Side wall of a three-drawer tool chest; left and right are needed, 600 a year in all.

- Datum: the chest's lower front outer corner. Depth runs back, height up, width inward.
- Bottom sheet: upper face at height 1.21 mm. Its front lip's rear face is at depth 1.21 mm, with a 1.21 mm inner bend radius.
- Top sheet: underside at height 482.79 mm, with the same lip and bend at the front.
- Back sheet: front face at depth 308 mm.
- An inner wall, flat and 1.21 mm thick, carries the drawer slides. Its outer face is 15 mm inward from the chest's outer face, and it needs support at front and back.
- Three drawers of up to 12 kg each load that inner wall.
- All these sheets are welded together. Indoor workshop.

The inner wall needs a support 15 mm from the outer skin at both front and back. A channel gives both from one sheet: a web with two 15 mm flanges, folded from 1.21 mm DC01. Once the flat inner wall is tacked to the flange edges, the two form a closed box, which is much stiffer than either sheet alone. The front flange also frames the drawer opening.

The web fills the height between top and bottom sheets, 481.6 mm, and the depth from their front lips to the back sheet, 306.8 mm.

The lips' bends would foul square corners, so the front corners are notched to 3 mm from the chest's lower and upper faces. The same notches at the back have no bend to clear. Even without them one part would serve left and right, turned upside down. With them either end can be the front, so that it cannot be welded in back to front. It is laser cut, folded, welded, then powder coated.

The part in build123d (millimetres):

```python
"""Chest side, drawn as the left one: x runs inward from the outer face, z up from the chest's lower face,
and y back from the middle of the part's depth, which lies 154.6 mm behind the chest's front."""

from build123d import *

X, Y, Z = Vector(1, 0, 0), Vector(0, 1, 0), Vector(0, 0, 1)
SIDES = (-1, 1)
CUT = Mode.SUBTRACT
THIN_T = 1.21
CHEST_H = 484
STILE = 15
CHEST_D = 308


def outline(points, plane=Plane.XY):
    """A closed sketch through points (u, v), or (u, v, radius) where the corner is round."""
    with BuildSketch(plane) as sketch:
        Polygon(*[p[:2] for p in points], align=None)
        for u, v, radius in [p for p in points if len(p) == 3]:
            fillet(sketch.vertices().sort_by_distance((u, v, 0))[0], radius)
    return sketch.sketch


ACROSS = {"x": (Plane.YZ, X), "y": (Plane.XZ, Y), "z": (Plane.XY, Z)}


def prism(points, axis, start, end, mode=Mode.ADD):
    """Extrudes an outline along an axis; its points are in the two other coordinates."""
    plane, way = ACROSS[axis]
    extrude(outline(points, Plane(way * start, plane.x_dir, plane.z_dir)), end - start, dir=way, mode=mode)


def folded(line, t):
    """The section of a sheet that lies to the left of a line with square corners; the inner bend radius is t."""
    spots = [Vector(*p) for p in line]
    lefts = [Z.cross(b - a).normalized() for a, b in zip(spots, spots[1:])]
    near, far = [line[0]], [tuple(spots[0] + lefts[0] * t)[:2]]
    for spot, before, after in zip(spots[1:], lefts, lefts[1:]):
        outside = before.cross(after).Z > 0
        near.append((spot.X, spot.Y, 2 * t if outside else t))
        far.append((*tuple(spot + (before + after) * t)[:2], t if outside else 2 * t))
    return near + [line[-1], tuple(spots[-1] + lefts[-1] * t)[:2]] + far[::-1]


def pierce(spots, size, axis, start, end, square=False):
    """Cuts holes along an axis: round ones of a diameter, or slots or rectangles of a size (u, v) in the two other coordinates."""
    plane, way = ACROSS[axis]
    with BuildSketch(Plane(way * start, plane.x_dir, plane.z_dir)) as holes:
        with Locations(*spots):
            if square:
                Rectangle(*size)
            elif isinstance(size, tuple):
                SlotOverall(max(size), min(size), rotation=90 * (size[1] > size[0]))
            else:
                Circle(size / 2)
    extrude(holes.sketch, end - start, dir=way, mode=CUT)


t, half = THIN_T, (CHEST_D - THIN_T) / 2
with BuildPart() as side:
    prism(folded([(STILE, half), (0, half), (0, -half), (STILE, -half)], t), "z", t, CHEST_H - t)
    pierce([(s * half, z) for s in SIDES for z in (0, CHEST_H)], (8, 6), "x", 0, STILE, square=True)

result = side.part
```
